- A mower's front module rocks on a pin that joins it to the body. This part closes the joint against water and grass.
- Both sides end in the same oblong spigot, 84 wide and 38 high with 18 mm corners, centred on the pin's axis.
- The spigots' ends face each other 31 mm apart. At least 9 mm of each is free to hold on to.
- Motion: the front twists 10° each way about the pin's axis, all day long, and has 0.5 mm of end play. Nothing else moves.
- The boot must not steer or stiffen the rocking noticeably.
- It is exposed: sun, frost, hose, twigs.
- It comes off only if a dealer parts the two modules.
- Needed: 3,000 a year.

At 10° the far ends of the oblong, 42 mm from the axis, move 42 × sin 10° = 7.3 mm against each other. A plain sleeve would have to shear and stretch over a free length of only 31 mm. Three folds, 4.5 deep, give the inside a developed length of about 40. Twist hardly opens the folds; it mainly shears their walls, by 7.3 / 40 = 18%, where a plain sleeve would take 7.3 / 31 = 24%. So the rubber must be soft: 50 Shore A, with a shear modulus of about 0.64 MPa. The folded wall is about 234 round and 1.6 thick, and on average 33 from the axis. At 10°, or 0.175 rad, it resists with about 0.64 × (33 × 0.175 / 40) × 234 × 1.6 × 33 = 1,140 N·mm, or 1.1 N·m. On the front's two casters, 254 apart, that shifts 4.5 N from one to the other, less than the weight on either, so both stay on the ground.

EPDM stands sun and weather. The wall is 2 mm at the cuffs and about 1.6 on the folds' flanks, thick enough for twigs. Over the folds the boot measures about 98 × 52.

At each end a straight cuff covers 7 mm of the spigot, which makes the boot 45 long and leaves a plain band for a clamp. The clamp has to be two stiff halves shaped to the oblong: a hose clamp's band would not press on the flats, which are 48 long. Inside each cuff, under the clamp's middle, a bead 0.6 high concentrates the pressure on one line.

It is pressed round a folded core. Stripping it stretches the cuff's 213 mm circumference by about 28, or 13%, so the core can be solid.

The model, in FreeCAD:

```python
"""Neck boot.

The pin's axis runs along x at z = 154. The origin lies on the ground under the mower's rear axle; +x points to the rear.
"""

import math
import FreeCAD as App
import Part
from FreeCAD import Vector

NECK_Z = 154

NECK_FRONT = -354
NECK_REAR = -309
CLAMP_W = 7
NECK_Y, NECK_H = 42, 19  # half sizes of the spigots under the boot
BOOT_T, BOOT_FOLDS, FOLD_H = 2, 3, 4.5
BOOT_BEAD = 0.6  # a sealing bead inside each cuff


def oblong(x, inset=0):
    """The neck's section at x, set in by inset from its spigots."""
    corner_r = NECK_H - 1
    y, z = NECK_Y - corner_r, NECK_H - corner_r
    arcs = []
    for cy, cz, start in ((y, z, 0), (-y, z, 90), (-y, -z, 180), (y, -z, 270)):
        center = Vector(x, cy, NECK_Z + cz)
        angles = [math.radians(start + a) for a in (0, 45, 90)]
        arcs.append([center + Vector(0, math.cos(a), math.sin(a)) * (corner_r - inset) for a in angles])
    edges = []
    for arc, following in zip(arcs, arcs[1:] + arcs[:1]):
        edges.append(Part.Arc(*arc).toShape())
        edges.append(Part.LineSegment(arc[2], following[0]).toShape())
    return Part.Wire(edges)


def stack(*levels):
    """A drafted body: the neck's section lofted through levels of (x, inset)."""
    return Part.makeLoft([oblong(x, inset) for x, inset in levels], True, True)


def boot_levels(t=0):
    """(x, inset) along the boot's inside, or t further out: a cuff, the folds, a cuff."""
    a, b = NECK_FRONT + CLAMP_W + 1, NECK_REAR - CLAMP_W - 1
    folds = [(a + (b - a) * k / (2 * BOOT_FOLDS), -t - (FOLD_H + 0.2 * t) * (k % 2)) for k in range(2 * BOOT_FOLDS + 1)]
    return [(NECK_FRONT, -t), *folds, (NECK_REAR, -t)]


boot = stack(*boot_levels(BOOT_T))
first, *folds, last = boot_levels()
front, rear = ([(x - 1.5, 0), (x, BOOT_BEAD), (x + 1.5, 0)] for x in (NECK_FRONT + CLAMP_W / 2, NECK_REAR - CLAMP_W / 2))
boot = boot.cut(stack(first, *front, *folds, *rear, last))

result = boot
Part.show(result)
```
